Design the front of a pull-out crumb drawer on a kitchen machine. It is pulled by hand many times a day and gets knocked in transport. Datum: x from the middle, y back from the machine's front, z above the counter, in mm.

- Opening: 258 wide between the cheeks. Its top edge is at z 85.5, and above z 76 its sides slope in to 236 wide. The counter is below.
- Depth available: y 0 to 16.
- Behind it stands the drawer's tray, whose 0.8 mm front wall lies at y 16. Two 2.9 mm tapping screws come through it from the rear at x ±70, z 34.
- A magnet, 8 across and 3 thick, must face rearward at x 118, z 45, flush with y 16, to work a switch.
- A catch holds the drawer with 20 N, and wet fingers must overcome it.
- Yearly need: 1,000.

A finger grip, screw bosses and a magnet seat in one washable piece point to a moulding, here in ABS. Everything faces either front or rear, so a plain two-part tool makes it.

The body is a shallow box, 256 wide and 67 high with 2.5 mm walls, open at the rear. That leaves 1 mm to each cheek. The top corners are cut off to follow the sloping opening.

The grip is a recess 228 long and 17 high at its mouth and 9.5 deep, so a hand finds it anywhere along the front. Its roof is almost level, so the tool can draw it, but fingers then pull by friction alone. Whether wet ones overcome the 20 N catch is to be tested.

Two 6 mm bosses with 2.3 mm holes take the tapping screws. The holes stop 2.5 mm short of the front face, so no screw shows. A third boss, 11.5 mm across, has an 8.15 mm pocket into which the magnet is glued. The pocket is 3 mm deep, and a 6.5 mm hole runs on from it to 2.5 mm short of the front face. This leaves a ledge that holds the 3 mm magnet flush with y 16. In a plain 8.15 mm hole of the full depth, the magnet would slide in until the taper stops it, with its face about 4 mm short of y 16, and might not work the switch.

The part in build123d (millimetres):

```python
"""Lower guard."""

import functools
import math
from build123d import *

BAY = 129  # half the width between the cheeks
SKIRT_Z = 17
PP_WALL = 2.5
DRAFT = 1
DRAWER_Z, DRAWER_BACK, GRIP_X, GRIP_Z, GRIP_TOP = 85, 16, 114, 60, 77
DRAWER_SCREWS, DRAWER_MAGNET = [(-70, 34), (70, 34)], (118, 45)
CUT = Mode.SUBTRACT
FRONT = (0, -1, 0)


def outline(*corners):
    """A face through corners (u, v), or (u, v, radius) where the corner is rounded."""
    points, ends, edges = [Vector(c[0], c[1]) for c in corners], [], []
    for k, corner in enumerate(corners):
        p, radius = points[k], corner[2] if len(corner) > 2 else 0
        back, on = (points[k - 1] - p).normalized(), (points[(k + 1) % len(points)] - p).normalized()
        half = math.radians(back.get_angle(on)) / 2
        ends.append((p + back * (radius / math.tan(half)), p + on * (radius / math.tan(half))))
        if radius:
            edges.append(Edge.make_three_point_arc(ends[k][0], p + (back + on).normalized() * (radius / math.sin(half) - radius), ends[k][1]))
        edges.append(k)
    lines = {k: (ends[k][1], ends[(k + 1) % len(ends)][0]) for k in range(len(ends))}
    return Face(Wire([Edge.make_line(*lines[e]) if isinstance(e, int) else e for e in edges if not isinstance(e, int) or (lines[e][0] - lines[e][1]).length > 1e-6]))


def panel(u0, u1, v0, v1, radius=0):
    return outline((u0, v0, radius), (u1, v0, radius), (u1, v1, radius), (u0, v1, radius))


def at_y(face, y):
    return Plane.XZ.offset(-y) * face


def drafted(*sections):
    """The solid with straight sides through like sections."""
    return Solid.make_loft([s.outer_wire() for s in sections], ruled=True)


def boss(tip, root, d, draft=DRAFT):
    """A round boss, d across at its tip; with a negative draft, a core pin."""
    way = Vector(root) - Vector(tip)
    return Solid.make_cone(d / 2, d / 2 + way.length * math.tan(math.radians(draft)), way.length, Plane(tip, z_dir=way))


def core_pins(mouths, way, d, depth):
    add([boss(mouth, Vector(mouth) + Vector(way) * depth, d, -0.6) for mouth in mouths], mode=CUT)


@functools.cache
def drawer_body(inset):
    def front(i):
        x, top = BAY - 1 - i, DRAWER_Z - i
        return outline((-x, SKIRT_Z + 1 + i), (x, SKIRT_Z + 1 + i), (x, top - 10 + 0.6 * i), (x - 10 + 0.6 * i, top), (-x + 10 - 0.6 * i, top), (-x, top - 10 + 0.6 * i))
    i = inset
    with BuildPart() as body:
        add(drafted(at_y(front(i + 0.3), 0.5 + i), at_y(front(i), DRAWER_BACK)))
        add(drafted(at_y(panel(-GRIP_X - i, GRIP_X + i, GRIP_Z - 1.3 * i, GRIP_TOP + i, 2 + i), 0),
                    at_y(panel(-GRIP_X + 3 - i, GRIP_X - 3 + i, GRIP_Z + 8 - 0.5 * i, GRIP_TOP - 0.5 + i, 2 + i), 10 + i)), mode=CUT)  # grip
    return body.part


with BuildPart() as guard:
    add(drawer_body(0))
    add(drawer_body(PP_WALL), mode=CUT)
    add([boss((x, DRAWER_BACK, z), (x, 2, z), d) for (x, z), d in [*[(p, 6) for p in DRAWER_SCREWS], (DRAWER_MAGNET, 11.5)]])
    for places, d in ((DRAWER_SCREWS, 2.3), ([DRAWER_MAGNET], 6.5)):
        core_pins([(x, DRAWER_BACK, z) for x, z in places], FRONT, d, DRAWER_BACK - 0.5 - PP_WALL)
    core_pins([(DRAWER_MAGNET[0], DRAWER_BACK, DRAWER_MAGNET[1])], FRONT, 8.15, 3)  # as deep as the magnet, which rests on the ledge

result = guard.part
```
